Forty little fingertips a year are needed for a robot hand that handles everyday objects. The tip reaches 24.5 mm beyond its hinge axis, the datum, and straddles a tongue 10.2 mm wide, which an open channel 6.6 mm wide splits down the middle, leaving the hinge pin bare there. It holds the hinge's 2 mm pin, 20 mm long, and a second one, 16 mm long, set 4.2 mm toward the palm and 4.2 mm toward the fingertip. A 6 mm wide link pulls on the second pin to curl the tip. An elastic band, 1.5 × 1 mm in section, opens it again with up to 9 N; its end must sit 4.1 mm behind the hinge axis and 1.2 mm back from it toward the knuckle, and must be changeable with both pins in place. With the finger half curled, the pad presses on objects with about 7 N at motor stall.

Changing the band without drawing a pin decides the inside of this piece. A bar 2.8 mm wide and 2.6 mm high reaches back from the tip's body over the hinge pin and ends in an open hook. With the finger curled, the band slips on from behind. The hook leans 30° away from the pull, so the band seats itself at its foot. The bar lies on the hinge pin, whose hole grooves it by about 0.2 mm, so the pin backs it up.

Two cheeks 10.8 mm apart take the tongue with 0.3 mm a side. Bosses lengthen the grip on the hinge pin, and both pins sit in reamed 1.98 mm holes.

Beyond the fork the body closes and rounds off, with its end set toward the nail side. The palm side stays flat: it is the gripping pad, and also the face on which the PETG print stands, so the layers run along the cheeks.

CAD program (CadQuery, mm):

```python
"""Little tip."""

import math
import cadquery as cq

# ISO 2338 ground pins throughout
TIGHT = 1.98
PLAY = 0.3
CHEEK, LOBE_TAPER, BOSS_D = 5.1, 15, 4.6  # half width of a joint's tongue
FORK = CHEEK + PLAY
EYE_R = 2.2
BAND = (1.5, 1)
BAND_THINS = 0.9
POST, POST_LEAN, TIP_POST, TIP_BAR = (2.6, 2), 30, (4.1, -1.2), (0.8, 3.4)  # the band's open hook; y, z of its end in the tip, and y of the bar that carries that hook
LENGTH, WIDTHS, BACKS = 24.5, (15.8, 14.6), (9, 7.6)
PALM, FLAT, FULL, LOBE = 7.8, 5.6, 3, 6.2
PALM_WIDTH = 16.4  # the digit's width where its palm face is FLAT to either side
FORK_END = 10
PINS = (20, 16)
ANCHOR_R = 4.6
CRANK = (6, 45)
TIP_ROWS = ((0.62, 1, 1), (0.74, 0.96, 0.95), (0.84, 0.84, 0.8), (0.92, 0.65, 0.6), (0.975, 0.4, 0.36), (1, 0.12, 0.11))  # share of the length, width and depth
TIP_APEX = 0.36  # the tip's end lies toward the nail, as a share of the back's depth


def polar(r, degrees):
    """y, z of a point that lies so many degrees from a segment's axis toward its back."""
    return r * math.sin(math.radians(degrees)), r * math.cos(math.radians(degrees))


def oval(z, half_width, low, high, full=2.0, y=0):
    """A closed section at height z: a superellipse that reaches `low` toward -y and `high` toward +y."""
    power = lambda v: math.copysign(abs(v) ** (2 / full), v) if abs(v) > 1e-9 else 0
    turns = [math.radians(a - 90) for q in range(4) for a in (90 * q, 90 * q + 14, 90 * q + 34, 90 * q + 56, 90 * q + 76)]
    points = [cq.Vector(half_width * power(math.cos(t)), y + (high if math.sin(t) > 0 else low) * power(math.sin(t)), z) for t in turns]
    run = [0]
    for a, b in zip(turns, turns[1:] + turns[:1]):
        run.append(run[-1] + math.hypot(power(math.cos(b)) - power(math.cos(a)), power(math.sin(b)) - power(math.sin(a))))
    return cq.Wire.assembleEdges([cq.Edge.makeSpline(points, periodic=True, parameters=run)])


def section(z, width, back, wide=1, deep=1, y=0):
    belly = PALM / (1 - (2 * FLAT / PALM_WIDTH) ** FULL) ** (1 / FULL)
    if deep < 1:
        return oval(z, width / 2 * wide, (belly + y) * deep, (back - y) * deep, FULL, y)
    return oval(z, width / 2 * wide, belly, back, FULL)


def skin():
    """The outer body of the segment, with its flat palm face."""
    (w0, w1), (b0, b1) = WIDTHS, BACKS
    start, dome = -LOBE - 1, TIP_ROWS[0][0] * LENGTH
    rows = [section(start + (dome - start) * t, w0 + (w1 - w0) * t * t, b0 + (b1 - b0) * t * t) for t in (0, 0.25, 0.5, 0.7, 0.86)]
    rows += [section(share * LENGTH, w1, b1, wide, deep, TIP_APEX * b1) for share, wide, deep in TIP_ROWS]
    below = cq.Workplane("XY", origin=(-20, -20, -20)).box(40, 20 - PALM, 100, centered=False)
    return cq.Workplane(obj=cq.Solid.makeLoft(rows, False)).cut(below)


def fork(body):
    """The near end of a segment: two round cheeks with raised pin bosses, and a pocket for the tongue before it."""
    touch = polar(LOBE, 270 - LOBE_TAPER)
    run = polar(25, -LOBE_TAPER)
    waste = (
        cq.Workplane("YZ", origin=(-20, 0, 0))
        .moveTo(math.sqrt(LOBE**2 - PLAY**2), PLAY)
        .lineTo(20, PLAY)
        .lineTo(20, -20)
        .lineTo(-20, -20)
        .lineTo(-20, touch[1] + run[1])
        .lineTo(touch[0] + run[0], touch[1] + run[1])
        .lineTo(*touch)
        .threePointArc((0, -LOBE), (math.sqrt(LOBE**2 - PLAY**2), PLAY))
        .close()
        .extrude(40)
    )
    fork_radius = ANCHOR_R + EYE_R + PLAY
    inner = cq.Workplane("YZ", origin=(-FORK, 0, 0))
    pocket = (
        inner.polyline([(-20, -20), (-20, FORK_END), (1, FORK_END), polar(fork_radius - 0.2, 52), (fork_radius - 1, 0), (10, -20)])
        .close()
        .extrude(2 * FORK)
        .union(cq.Workplane("YZ", origin=(-FORK, 0, 0)).circle(fork_radius).extrude(2 * FORK))
    )
    body = body.cut(waste).cut(pocket)
    y, z = second_pin
    for side in (-1, 1):
        body = body.union(
            cq.Workplane("YZ", origin=(side * (FORK + 1), 0, 0)).circle(BOSS_D / 2).extrude(side * (PINS[0] / 2 - FORK - 1))
        )
        body = body.union(
            cq.Workplane("YZ", origin=(side * (FORK + 0.5), y, z)).circle((BOSS_D - 0.7) / 2).extrude(side * (second_half - FORK - 0.5))
        )
    return body


def band_post(y, z):
    """An open hook that stands on y and leans away from the band, whose end lies at z and pulls toward -z."""
    (width, long), (high, thick) = POST, (size * BAND_THINS for size in BAND)
    outline = cq.Workplane("ZX", origin=(0, y - 0.4, z - (thick / 2 + long / 2 + 0.7))).rect(long, width).val()
    foot = cq.Face.makeFromWires(outline)
    foot = foot.fillet2D(long / 2 - 0.1, foot.Vertices())
    rise = high + 1.2
    return cq.Workplane(obj=cq.Solid.extrudeLinear(foot, cq.Vector(0, rise, rise * math.tan(math.radians(POST_LEAN)))))


def drill(body, y, z, half, size=0.2):
    """A pin's hole through both cheeks, drilled in line, with a lead-in at each mouth."""
    body = body.cut(cq.Workplane("YZ", origin=(-half, y, z)).circle(TIGHT / 2).extrude(2 * half))
    for side in (-1, 1):
        cone = cq.Solid.makeCone(TIGHT / 2 + size, TIGHT / 2 - size, 2 * size, cq.Vector(side * half, y, z), cq.Vector(-side, 0, 0))
        body = body.cut(cq.Workplane(obj=cone))
    return body


second_pin = polar(CRANK[0], -CRANK[1])
second_half = max(WIDTHS[0] / 2 + 0.25, PINS[1] / 2 + 0.2)

part = fork(skin())

# a bar reaches back over the hinge pin, so that the band is hooked on from behind with the digit curled
low, high = TIP_BAR
bar_start = TIP_POST[1] - POST[1] - 1.3
bar = (
    cq.Workplane("XY", origin=(0, (low + high) / 2, bar_start))
    .rect(POST[0] + 0.2, high - low)
    .extrude(FORK_END - bar_start)
    .edges("|Z")
    .fillet(0.5)
)
part = part.union(bar).union(band_post(high, TIP_POST[1]))

part = drill(part, 0, 0, PINS[0] / 2)
part = drill(part, *second_pin, second_half)

result = part
```
